- Closes a glass reagent vial and brings two 1/16 inch tubes through: gas in, liquid out.
- Vial (datum: its rim): bore 17.4 mm, neck 21.7 mm outside. Bores vary between makers.
- A screwed cap holds the insert down. The underside of its roof is 7 mm above the rim, its opening is 20.4 mm, and its thread is 21.9 mm at the crests.
- Tubes are held by 1/4-28 flat-bottom nuts with heads 8.4 mm across, tightened by fingers. Their ports need 9 mm of depth.
- Pressure: 0.7 bar in use, 0.81 bar at worst.
- Contents: DNA bases in acetonitrile, strong ammonia. Nothing may leach.
- Six a year, from a workshop that makes no moulds.

Acetonitrile and ammonia on a wetted, threaded part lead me to PTFE, turned from rod and then ported on the mill.

PTFE creeps, so it shouldn't be the seal. An 18.2 mm step, 1.2 high, lands on the glass, and a 1.5 mm O-ring round it is squeezed by a fifth whatever the cap's torque. The flange above is 21.7 across, to pass the cap's thread, and ends 7 mm above the rim under the cap's roof. The spigot is only 14.5 mm, loose in any neck.

The head is 20 mm, to pass the opening. Two parallel ports would leave 2.2 mm between the nuts' heads. I lean each port 12 degrees outward, which gives about 5.5 mm at 8 mm above the ports. The drillings then converge downward, so the wall grows to 2.7 mm at the lower end of the nut's thread and both tube holes leave through the spigot. The top is turned as a cone, square to both ports.

The part in CadQuery (millimetres):

```python
"""Vial insert."""

import math
import cadquery as cq

SIDES = (-1, 1)

PORT_D = 6.35
PORT_CORE = 5.5
PORT_DEPTH = 9
PORT_SEAT = 1.4
TUBE_HOLE = 1.8
INSERT_CHAMFER = 0.5
INSERT_CROWN = 3
VIAL_INSERT = dict(boss=20, top=15, splay=12, flange=21.7, flange_top=7, step=18.2, step_h=1.2, spigot=14.5, spigot_l=2, port_x=5.3)  # heights are from the vial's rim; the head stands out through the cap


def insert_head(size):
    """The half section (radius, height) of its top, which lies square to the ports: crown, and the chamfer at the boss."""
    def cone(r):
        return (r, size["top"] + (size["port_x"] - r) * math.tan(math.radians(size["splay"])))
    edge = cone(size["boss"] / 2 - INSERT_CHAMFER)
    return [cone(INSERT_CROWN / 2), edge, (size["boss"] / 2, edge[1] - INSERT_CHAMFER)]


def tube_way(size):
    """From a port's mouth until its tube hole is clear of the spigot."""
    return math.ceil((size["top"] + size["spigot_l"]) / math.cos(math.radians(size["splay"])) + 0.3)


size = VIAL_INSERT

head = insert_head(size)
outline = [
    (0, head[0][1]),
    *head,
    (size["boss"] / 2, size["flange_top"]),
    (size["flange"] / 2, size["flange_top"]),
    (size["flange"] / 2, size["step_h"]),
    (size["step"] / 2, size["step_h"]),
    (size["step"] / 2, 0),
    (size["spigot"] / 2, 0),
    (size["spigot"] / 2, INSERT_CHAMFER - size["spigot_l"]),
    (size["spigot"] / 2 - INSERT_CHAMFER, -size["spigot_l"]),
    (0, -size["spigot_l"]),
]
body = cq.Workplane("XZ").polyline(outline).close().revolve(360, (0, 0, 0), (0, 1, 0))

splay = math.radians(size["splay"])
for s in SIDES:
    mouth = cq.Plane(
        origin=(s * size["port_x"], 0, size["top"]),
        xDir=(math.cos(splay), 0, -s * math.sin(splay)),
        normal=(s * math.sin(splay), 0, math.cos(splay)),
    )
    for d, depth in (
        (PORT_D, PORT_DEPTH - PORT_SEAT),
        (PORT_CORE, PORT_DEPTH),
        (TUBE_HOLE, tube_way(size)),
    ):
        body = body.cut(cq.Workplane(mouth).circle(d / 2).extrude(-depth))

result = body
```
